Front housing of a 0.4 kW servo motor: it carries the motor on the machine and holds front bearing, shaft seal and brake. Stations run rearward from the mounting face.

- Machine: 80 h7 spigot, 4 mm high; four 7 mm holes on a 100 mm circle.
- Seal 35 x 7 at -3.5; bearing 47 x 14 from 7, clamped by a retainer with three M3 screws, midway between the brake's and on the same circle.
- Brake: 71.8 mm across, to be centred; three feet with M4 screws on a 62 mm circle at station 20.8. It ends at 60.8.
- Stator housing: 84 H7 bore, face at 61.5, four M5 x 65 screws on a 93 mm circle, 12 degrees from the mounting holes, heads below the face. The winding fills 78 mm diameter from 62.5.
- Brake socket on top, on a riser 26 mm square that stands 44 mm above the axis at 31.5, M3 screws 19.5 mm apart; a 5 x 3.4 mm plug passes.
- Loads: 490 N radial and 250 N axial at the bearing, 4.4 N m from the brake.
- IP65; 20,000 a year.

The part is a deep shell with many openings and few accurate faces, so at 20,000 a year it is die-cast in A380 and then turned, drilled and tapped. The outside grows from 88 mm at the face to 90 at the joint, which is its draft.

The rear register and the bearing seat are turned in one chucking, so they share an axis. The seat is 46.98 mm, a light grip on the ring, and ends at 20.8 so that the bearing stands 0.2 mm proud for the retainer to clamp. A hub of 27 mm radius surrounds the seat, tied to the outer wall by six ribs. Their ends are bored to 72 mm and centre the brake.

The register's bore is 78.8 mm and clears the winding. It carries an O-ring groove. Notches 6 mm deep sink the 5 mm screw heads. Under the socket, two inner ribs keep the M3 holes blind; without them the drill would break into the brake room and open a leak. The spigot's face has three pockets 8 mm deep.

The part in FreeCAD (millimetres):

```python
"""Front housing."""

import math
import FreeCAD as App
import Part
from FreeCAD import Vector

FRAME = 90
FACE = 88                        # across the flange face; the front housing's draft makes up the rest
SIDE_BOW, TOP_BOW = 216, 356     # flanks, top and underside are arcs about centres this far beyond the shaft
CORNER_D, CORNER_R, EDGE_R = 114.5, 3, 1
CHANNEL_R, CHANNEL_FRONT_R, CHANNEL_FLARE = 5.2, 6, 2      # corner channels that clear the mounting bolts
SEAM_Z = 61.5
STOCK, LEAD = 0.5, 0.5           # machining stock on castings; lead-in chamfers
FLANGE_T, BOLT_R, BOLT_HOLE = 10, 50, 7
SPIGOT_D, SPIGOT_H = 80, 4
POCKET_W, POCKET_IN, POCKET_OUT, POCKET_DEPTH, POCKET_DRAFT, POCKET_ANGLE = 21, 24.8, 37, 8, 4, 30
TIE_R = 46.5
TIE_ANGLE = 57
TIE_HOLE = 5.5
NOTCH_W, NOTCH_DEPTH = 10.5, 6
SEAL_D = 35
SEAL_W = 7
SEAL_Z = -3.5
FRONT_BEARING = (20, 47, 14)
FRONT_BEARING_Z = 7
RETAINER_Z = FRONT_BEARING_Z + FRONT_BEARING[2]
FRONT_SEAT_D = FRONT_BEARING[1] - 0.02                             # N6, for a C3 bearing: the seat grips the ring to 70 degrees C
DECK_Z = RETAINER_Z - 0.2                                          # the retainer dishes over the outer ring as a spring: 1 kN on the narrowest ring, 3.6 kN on the widest
THROAT_D = 32
RELIEF_D = 41
REGISTER_L = 5
GROOVE_DEPTH = 1.15
GROOVE_W = 2
GROOVE_START = 1.2
FRONT_WALL, ROOM_R, HUB_R, BOSS_D, RIB_W, PAD_W, PAD_T, PILOT_Z = 4, 39.4, 27, 8, 3.5, 27, 3, 26
SHOULDER_SLOT_R, SHOULDER_SLOT_ARC, SHOULDER_SLOT_W = 20.4, 42, 2.6      # six slots core out the bearing's shoulder
SHOULDER_CORE_R, SHOULDER_CORE_ANGLE, SHOULDER_CORE_D, SHOULDER_FLOOR_Z = 46.15, 32.4, 7.6, 7.5
SOCKET_RIB_W = 5.5
FRONT_RIB_R = 36.7
STATOR_D = 84
BRAKE_D = 72
BRAKE_BOLT_R = 31
BRAKE_SCREW_ANGLE = POCKET_ANGLE
RETAINER_ANGLE = POCKET_ANGLE + 60
SOCKET_SCREWS = 19.5
SEAT_W, SEAT_R, SEAT_Y = 28, 3.5, 44
BRAKE_SOCKET = (0, 52.3, 31.5)             # x, height of the socket's own flange on top of its riser (not used here), station
BRAKE_WAY_D = 10
PITCH = {3: 0.5, 4: 0.7, 5: 0.8, 6: 1}
SOCKET_THREAD = 5.5
RETAINER_THREAD = 8
BRAKE_THREAD = 10.5


def polar(r, angle):
    return r * math.cos(math.radians(angle)), r * math.sin(math.radians(angle))


def tan(angle):
    return math.tan(math.radians(angle))


def angle_of(x, y):
    return math.degrees(math.atan2(y, x))


def around(shape, count, angle):
    """Copies of a shape, evenly spaced about the shaft."""
    return [shape.rotated(Vector(0, 0, 0), Vector(0, 0, 1), angle + 360 * k / count) for k in range(count)]


def socket_screws(socket):
    """x and z of a socket's four screws."""
    return [(socket[0] + i * SOCKET_SCREWS / 2, socket[2] + j * SOCKET_SCREWS / 2) for i, j in ((-1, -1), (1, -1), (1, 1), (-1, 1))]


def upward(x, y, z):
    """A place on top of the motor, with its own z up and its own y toward the shaft end."""
    return App.Placement(Vector(x, y, z), App.Rotation(Vector(1, 0, 0), -90))


def drill_depth(d, thread):
    return thread + 3 * PITCH[d]


def bend(x, y, r, start, end):
    """Start, middle and end of an arc about (x, y)."""
    return [(x + dx, y + dy) for dx, dy in (polar(r, a) for a in (start, (start + end) / 2, end))]


def outline(path, z=0):
    """A closed wire. The path alternates corners with the middles of arcs, or None for a straight line."""
    corners = [Vector(p[0], p[1], z) for p in path[::2]]
    edges = []
    for start, middle, end in zip(corners, path[1::2], corners[1:] + corners[:1]):
        if middle is None:
            edges.append(Part.LineSegment(start, end).toShape())
        else:
            edges.append(Part.Arc(start, Vector(middle[0], middle[1], z), end).toShape())
    return Part.Wire(edges)


def polygon(*points, z=0):
    """A polygon of (x, y) corners; a third number rounds that corner."""
    path = []
    for k, point in enumerate(points):
        corner = Vector(point[0], point[1], 0)
        if len(point) > 2:
            before, after = points[k - 1], points[(k + 1) % len(points)]
            u = (Vector(before[0], before[1], 0) - corner).normalize()
            v = (Vector(after[0], after[1], 0) - corner).normalize()
            half = u.getAngle(v) / 2
            inward = (u + v).normalize()
            length = point[2] / math.tan(half)
            path += [corner + u * length, corner + inward * (point[2] / math.sin(half) - point[2]), corner + v * length, None]
        else:
            path += [corner, None]
    return outline(path, z)


def turned(*points):
    """A half section of (radius, z) corners, revolved about the shaft."""
    face = Part.Face(polygon(*points))
    face.rotate(Vector(0, 0, 0), Vector(1, 0, 0), 90)
    return face.revolve(Vector(0, 0, 0), Vector(0, 0, 1), 360)


def loft(*wires):
    return Part.makeLoft(list(wires), True, True)


def drafted_block(x, length, width, z, height, taper):
    """A block centred at x that narrows upward."""
    sections = []
    for level, inset in ((z, 0), (z + height, height * tan(taper))):
        a, b = length / 2 - inset, width / 2 - inset
        sections.append(polygon((x - a, -b), (x + a, -b), (x + a, b), (x - a, b), z=level))
    return loft(*sections)


def swapped(points):
    """Points mirrored in the diagonal, in reverse order."""
    return [(y, x) for x, y in reversed(points)]


def bowed_outline(corner, across, z):
    """Four bowed sides, joined by a corner that runs from the right side to the top."""
    half = across / 2
    path = []
    for i, j, bow in ((1, 1, (0, half)), (-1, 1, (-half, 0)), (-1, -1, (0, -half)), (1, -1, (half, 0))):
        points = [p and (i * p[0], j * p[1]) for p in corner]
        path += (points if i == j else points[::-1]) + [bow]
    return outline(path, z)


def flange_round(bow, across):
    """The round between the right side and the corner circle."""
    a = bow + across / 2 - CORNER_R
    b = CORNER_D / 2 + (across - FACE) / 2 - CORNER_R
    x = (a ** 2 - b ** 2 - bow ** 2) / (2 * bow)
    y = math.sqrt(b ** 2 - x ** 2)
    return bend(x, y, CORNER_R, angle_of(x + bow, y), angle_of(x, y))


def flange_outline(across, z):
    side, top = flange_round(SIDE_BOW, across), swapped(flange_round(TOP_BOW, across))
    middle = polar(CORNER_D / 2 + (across - FACE) / 2, (angle_of(*side[-1]) + angle_of(*top[0])) / 2)
    return bowed_outline([*side, middle, *top], across, z)


def channel_round(bow, across, channel):
    """The round between the right side and the flank of a channel."""
    ux, uy = polar(1, -CHANNEL_FLARE)
    nx, ny = polar(1, -90 - CHANNEL_FLARE)
    bolt_x, bolt_y = polar(BOLT_R, 45)
    off = (bolt_x + bow) * nx + bolt_y * ny + channel + EDGE_R
    along = math.sqrt((bow + across / 2 - EDGE_R) ** 2 - off ** 2)
    x, y = along * ux + off * nx - bow, along * uy + off * ny
    return bend(x, y, EDGE_R, angle_of(x + bow, y), 90 - CHANNEL_FLARE)


def body_outline(across, channel, z):
    """The bowed square, less a flared channel behind each mounting hole."""
    side, top = channel_round(SIDE_BOW, across, channel), swapped(channel_round(TOP_BOW, across, channel))
    root = bend(*polar(BOLT_R, 45), channel, -90 - CHANNEL_FLARE, -180 + CHANNEL_FLARE)
    return bowed_outline([*side, None, *root, None, *top], across, z)


def pocket_outline(inset, z):
    """A pocket in the spigot face, on the x axis."""
    corner = 1.2
    r, y = corner - inset, POCKET_W / 2 - corner
    outer, inner = math.sqrt((POCKET_OUT - corner) ** 2 - y ** 2), math.sqrt((POCKET_IN + corner) ** 2 - y ** 2)
    a, b = angle_of(outer, y), angle_of(inner, y)
    return outline([*bend(outer, -y, r, -90, -a), (POCKET_OUT - inset, 0), *bend(outer, y, r, a, 90), None,
                    *bend(inner, y, r, 90, 180 + b), (POCKET_IN + inset, 0), *bend(inner, -y, r, 180 - b, 270), None], z)


def notch_outline(inset, z):
    """A notch for a housing screw's head, open to the nearest side."""
    x, y = polar(TIE_R, TIE_ANGLE)
    r = NOTCH_W / 2 - inset
    return outline([*bend(x, y, r, 180, 360), None, *bend(x, y + NOTCH_W, r, 0, 180), None], z)


def tapped(d, thread):
    """A tapped hole that runs down from z = 0 and ends in the drill's point."""
    core, depth = (d - PITCH[d]) / 2, drill_depth(d, thread)
    return turned((0, 0), (d / 2, 0), (d / 2, -thread), (core, -thread), (core, -depth), (0, -depth - core / tan(70)))


def register(d, z, way, play=0):
    """Corners of a spigot with its O-ring groove, from its shoulder at z to its end."""
    r = (d - play) / 2
    root = d / 2 - GROOVE_DEPTH
    steps = [(r, 0), (r, GROOVE_START), (root, GROOVE_START), (root, GROOVE_START + GROOVE_W), (r, GROOVE_START + GROOVE_W),
             (r, REGISTER_L - LEAD), (r - LEAD, REGISTER_L)]
    return [(radius, z + way * along) for radius, along in steps]


def socket_seat(socket):
    """The milled flat under a socket's riser."""
    half = SEAT_W / 2
    seat = Part.Face(polygon((-half, -half, SEAT_R), (half, -half, SEAT_R), (half, half, SEAT_R), (-half, half, SEAT_R)))
    return seat.extrude(Vector(0, 0, 3)).transformed(upward(socket[0], SEAT_Y, socket[2]).toMatrix())


def socket_rib(x, inner, z, draft=0):
    """The section of a rib on the inside of the top wall."""
    half, r, top = SOCKET_RIB_W / 2 + draft, inner - draft, inner + 5
    left, middle, right = [(i, math.sqrt(r ** 2 - i ** 2)) for i in (x - half, x, x + half)]
    return outline([left, middle, right, None, (x + half, top), None, (x - half, top), None], z)


def shoulder_slot(inset, z):
    """A slot in the bearing's shoulder, on the x axis."""
    r, half = SHOULDER_SLOT_W / 2 - inset, SHOULDER_SLOT_ARC / 2
    return outline([*bend(*polar(SHOULDER_SLOT_R, half), r, half, half + 180), (SHOULDER_SLOT_R - r, 0),
                    *bend(*polar(SHOULDER_SLOT_R, -half), r, 180 - half, 360 - half), (SHOULDER_SLOT_R + r, 0)], z)


def boss_outline(draft, z):
    """A screw boss with the rib that ties it to the wall, on the x axis."""
    boss, rib = BOSS_D / 2 + draft, RIB_W / 2 + draft
    inner, outer = HUB_R - 1.5 - draft, ROOM_R + 3 + draft
    a = math.degrees(math.asin(rib / boss))
    return outline([(inner, -boss), None, *bend(BRAKE_BOLT_R, 0, boss, -90, -a), None, (outer, -rib), None,
                    (outer, rib), None, *bend(BRAKE_BOLT_R, 0, boss, a, 90), None, (inner, boss), None], z)


def front_across(z):
    return FACE + (FRAME - FACE) * z / SEAM_Z


def front_outside():
    """The outside of the front casting, with its machining stock."""
    face, back = -SPIGOT_H - STOCK, SEAM_Z + STOCK
    part = loft(*[flange_outline(front_across(z), z) for z in (-STOCK, FLANGE_T)])
    part = part.fuse(loft(body_outline(front_across(FLANGE_T), CHANNEL_FRONT_R, FLANGE_T), body_outline(front_across(back), CHANNEL_R, back)))
    nose, tail = SPIGOT_D / 2 + STOCK, STATOR_D / 2 + STOCK
    part = part.fuse(turned((0, face), (nose - 0.1, face), (nose + 0.1, -STOCK), (0, -STOCK)))
    part = part.fuse(turned((0, back), (tail - 0.18, back), (tail - 0.25, back + REGISTER_L), (0, back + REGISTER_L)))

    depth = POCKET_DEPTH + STOCK
    pocket = loft(pocket_outline(0, face), pocket_outline(depth * tan(POCKET_DRAFT), face + depth))
    part = part.cut(around(pocket, 3, POCKET_ANGLE))
    notch = loft(notch_outline(0, -STOCK), notch_outline((NOTCH_DEPTH + STOCK) * tan(2), NOTCH_DEPTH))
    part = part.cut(around(notch, 4, 0))
    bolt = Part.makeCone(BOLT_HOLE / 2 - 0.2, BOLT_HOLE / 2 - 0.7, FLANGE_T + STOCK, Vector(BOLT_R, 0, -STOCK))
    part = part.cut(around(bolt, 4, 45))
    seal = SEAL_D / 2 - STOCK
    return part.cut(turned((0, face), (seal, face), (seal - 0.4, SEAL_Z + SEAL_W - STOCK, 1), (0, SEAL_Z + SEAL_W - STOCK)))


def front_room():
    """The core of the front casting: brake room, bearing seat and six bays between the ribs."""
    mouth, floor, deck = SEAM_Z + REGISTER_L + STOCK, FRONT_WALL - SPIGOT_H, DECK_Z + STOCK
    seat = FRONT_BEARING[1] / 2 - STOCK
    part = turned((0, mouth), (ROOM_R, mouth), (ROOM_R - (mouth - floor) * tan(0.8), floor, 1.5), (HUB_R + 0.6, floor, 1.5), (HUB_R, deck),
                  (seat + 0.1, deck), (seat - 0.3, FRONT_BEARING_Z + STOCK, 1), (0, FRONT_BEARING_Z + STOCK))

    top = FRONT_BEARING_Z + 1
    slot = loft(shoulder_slot((top - floor) * tan(3), floor), shoulder_slot(0, top))
    part = part.fuse(around(slot, 6, POCKET_ANGLE))

    height = POCKET_DEPTH - SPIGOT_H + PAD_T - floor + 1
    pad = drafted_block((HUB_R + ROOM_R) / 2, 24, PAD_W, floor - 1, height, 3)
    pad = pad.cut(Part.makeCylinder(HUB_R - 1, height, Vector(0, 0, floor - 1)))
    part = part.cut(around(pad, 3, POCKET_ANGLE))

    boss = loft(boss_outline((deck - floor + 1) * tan(1.5), floor - 1), boss_outline(0, deck))
    part = part.cut(around(boss, 6, POCKET_ANGLE))

    pilot = drafted_block(BRAKE_D / 2 - STOCK + 2, 4.4, RIB_W - 0.2, deck - 1, PILOT_Z - deck + 1, 2)
    part = part.cut(around(pilot, 6, POCKET_ANGLE))

    rib_end = BRAKE_SOCKET[2] + (SOCKET_SCREWS + SOCKET_RIB_W) / 2
    for x in (-SOCKET_SCREWS / 2, SOCKET_SCREWS / 2):
        part = part.cut(loft(*[socket_rib(x, FRONT_RIB_R, z, (rib_end - z) * tan(0.8)) for z in (floor - 1, rib_end)]))
    return part


def shoulder_cores(r, angle, start, end, root, tip):
    """Tapered pins that core four shoulders out."""
    low, high = (root / 2, tip / 2) if start < end else (tip / 2, root / 2)
    return around(Part.makeCone(low, high, abs(end - start), Vector(r, 0, min(start, end))), 4, angle)


def front_pins():
    """The front casting's long cores: two sets that meet in the screw holes, and one in the other shoulders."""
    back = SEAM_Z + STOCK
    middle = (NOTCH_DEPTH + back) / 2
    return [shoulder_cores(TIE_R, TIE_ANGLE, NOTCH_DEPTH, middle, TIE_HOLE - 0.3, TIE_HOLE - 1),
            shoulder_cores(TIE_R, TIE_ANGLE, back, middle, TIE_HOLE - 0.3, TIE_HOLE - 1),
            shoulder_cores(SHOULDER_CORE_R, SHOULDER_CORE_ANGLE, back, SHOULDER_FLOOR_Z, SHOULDER_CORE_D, SHOULDER_CORE_D - 1.8)]


def front_casting():
    part = front_outside().cut(front_room())
    for pins in front_pins():
        part = part.cut(pins)
    return part


def front_bore():
    """Corners of the seal seat, throat and bearing seat, from the spigot face inward."""
    seal, seat, floor = SEAL_D / 2, FRONT_SEAT_D / 2, SEAL_Z + SEAL_W
    return [(seal + LEAD, -SPIGOT_H), (seal, LEAD - SPIGOT_H), (seal, floor), (THROAT_D / 2, floor), (THROAT_D / 2, FRONT_BEARING_Z - 1),
            (RELIEF_D / 2, FRONT_BEARING_Z - 1), (RELIEF_D / 2, FRONT_BEARING_Z), (seat, FRONT_BEARING_Z), (seat, DECK_Z - LEAD), (seat + LEAD, DECK_Z),
            (BRAKE_D / 2, DECK_Z), (BRAKE_D / 2, PILOT_Z - LEAD), (BRAKE_D / 2 + LEAD, PILOT_Z)]


nose, end = SPIGOT_D / 2, SEAM_Z + REGISTER_L
part = front_casting()
part = part.cut(turned((0, -SPIGOT_H), (nose - LEAD, -SPIGOT_H), (nose, LEAD - SPIGOT_H), (nose, 0), (CORNER_D, 0), (CORNER_D, -10), (0, -10)))
part = part.cut(turned((CORNER_D, SEAM_Z), *register(STATOR_D, SEAM_Z, 1), (0, end), (0, end + 5), (CORNER_D, end + 5)))
part = part.cut(turned((0, -SPIGOT_H), *front_bore(), (0, PILOT_Z)))
part = part.cut(around(Part.makeCylinder(BOLT_HOLE / 2, 3 * FLANGE_T, Vector(BOLT_R, 0, -1.5 * FLANGE_T)), 4, 45))
part = part.cut(around(Part.makeCylinder(TIE_HOLE / 2, 2 * end, Vector(TIE_R, 0, -end)), 4, TIE_ANGLE))
part = part.cut(around(tapped(4, BRAKE_THREAD).translated(Vector(BRAKE_BOLT_R, 0, DECK_Z)), 3, BRAKE_SCREW_ANGLE))
part = part.cut(around(tapped(3, RETAINER_THREAD).translated(Vector(BRAKE_BOLT_R, 0, DECK_Z)), 3, RETAINER_ANGLE))
part = part.cut(socket_seat(BRAKE_SOCKET))
part = part.cut([tapped(3, SOCKET_THREAD).transformed(upward(x, SEAT_Y, z).toMatrix()) for x, z in socket_screws(BRAKE_SOCKET)])
part = part.cut(Part.makeCylinder(BRAKE_WAY_D / 2, 16, Vector(BRAKE_SOCKET[0], SEAT_Y - 8, BRAKE_SOCKET[2]), Vector(0, 1, 0)))

result = part.removeSplitter()
Part.show(result)
```
